So that a waiter robot sees a step in time, a small distance sensor under each side of its tray looks down and ahead. This part holds one sensor; 600 a year.

Datum: the middle between two M3 threads, 14 apart across the robot, in the underside of a 3 mm steel plate 705 above the floor.
- The sensor's beam should meet the floor 460 ahead of the datum, within 20.
- Sensor: case 20 x 14 x 8. The 8 includes a 2 mm flange at its back, 36 x 14, with two M3 holes 28 apart. It weighs 4 g and looks straight out of its case.
- It must be fitted and removed from below.
- The place can be reached by hands, and is wiped with wet cloths.

The beam's angle is the whole task. The bracket runs back from its screws and then bends down by 35 degrees, so that the sensor on its underside looks forward. The lens ends about 21 behind the datum and 18 below it. From 687 up, a beam at 35 degrees lands 687 x 0.70 = 481 ahead of the lens, which is 460 ahead of the datum.

Strip of 2 mm stainless, laser-cut and bent once, keeps that angle through knocks and wiping. It is tumbled, since hands reach it.

The width of 38 covers the sensor's 36 mm flange. The tail is 24 long, with the sensor's middle at 16, so the flange lies clear of the bend and inside the edge. The two upper holes are 3.4 for M3 screws from below. The two in the tail are tapped M3, so no nut is needed behind it.

CAD program (OpenSCAD, mm):

```openscad
// Floor sensor bracket. Its tail is bent down, so that the sensor under it looks ahead.

$fn = 96;

LOOKOUT_PITCH = 14;
LOOKOUT_T = 2;
CLIFF_TILT = 35;
CLIFF_W = 38;
CLIFF_LEG = 13;
CLIFF_TAIL = 24;
CLIFF_AT = 16;
CLIFF_PITCH = 28;
CLEAR = 3.4;  // clearance hole for M3, ISO 273
BACK = 8;     // from the lookout's holes to the back edge
CORNER = 3;
eps = 0.01;

t = LOOKOUT_T;
tip = [CLIFF_LEG + CLIFF_TAIL * cos(CLIFF_TILT), -t / 2 - CLIFF_TAIL * sin(CLIFF_TILT)];

function arc(centre, r, from, to, steps = 24) =
    [for (i = [0:steps]) let (a = from + (to - from) * i / steps) centre + r * [cos(a), sin(a)]];

// The section of a sheet of thickness t that is bent down, with an inside radius of so many thicknesses.
module bent(t, inside = 1) {
    middle = (inside + 0.5) * t;
    centre = [CLIFF_LEG - middle * tan(CLIFF_TILT / 2), -t / 2 - middle];
    normal = [sin(CLIFF_TILT), cos(CLIFF_TILT)];
    polygon(concat(
        [[-BACK, 0]],
        arc(centre, middle + t / 2, 90, 90 - CLIFF_TILT),
        [tip + normal * t / 2, tip - normal * t / 2],
        arc(centre, middle - t / 2, 90 - CLIFF_TILT, 90),
        [[-BACK, -t]]
    ));
}

// The frame of the tail: its middle plane, from the bend on.
module cliff_bend() {
    translate([0, CLIFF_LEG, -t / 2]) rotate([-CLIFF_TILT, 0, 0]) children();
}

// Rounds the two corners of an edge at y, on a sheet about z = 0.
module round_corners(y) {
    for (side = [0, 1])
        mirror([side, 0, 0])
            translate([CLIFF_W / 2 - CORNER, y - CORNER, 0])
                linear_extrude(t + 2 * eps, center = true)
                    difference() {
                        square(CORNER + eps);
                        circle(CORNER);
                    }
}

module holes(pitch, d) {
    for (x = [-pitch / 2, pitch / 2])
        translate([x, 0, 0]) cylinder(d = d, h = t + 2 * eps, center = true);
}

difference() {
    rotate([90, 0, 90]) linear_extrude(CLIFF_W, center = true) bent(t);

    translate([0, 0, -t / 2]) {
        mirror([0, 1, 0]) round_corners(BACK);
        holes(LOOKOUT_PITCH, CLEAR);
    }
    cliff_bend() {
        round_corners(CLIFF_TAIL);
        translate([0, CLIFF_AT, 0]) holes(CLIFF_PITCH, 3);
    }
}
```
